Please draw a blank plate for the side of the gripper's weighing housing. It will later carry one line of text, with characters about 5 mm high.

It is stuck to a flat anodised aluminium wall. Between the rounded corners the flat is 52.3 mm long, and it is 29.5 mm high. The plate should run nearly the full length of that flat. It carries no load, but it is wiped with wet cloths every day, so it must have no sharp corners and should stand no more than 1 mm off the wall. We need ten a year.

Only the wall and the line of text set the size. At 52 mm the plate fills the 52.3 mm flat and stays off the rounded corners. A height of 8.5 mm leaves 1.75 mm above and below the 5 mm characters.

It is cut from 0.5 mm aluminium 5052 sheet, half the allowed projection, so a cloth passes over it easily. The corners are rounded to 1 mm. There are no holes, because adhesive holds the plate.

Laser cutting gives the outline directly. Tumbling takes off the burr, and black anodising protects the face against wet wiping.

The model, in CadQuery:

```python
"""Nameplate."""

import cadquery as cq

NAMEPLATE_W = 52
NAMEPLATE_H = 8.5
NAMEPLATE_T = 0.5
NAMEPLATE_R = 1

result = (
    cq.Workplane("XY")
    .box(NAMEPLATE_W, NAMEPLATE_H, NAMEPLATE_T, centered=(True, True, False))
    .edges("|Z")
    .fillet(NAMEPLATE_R)
)
```
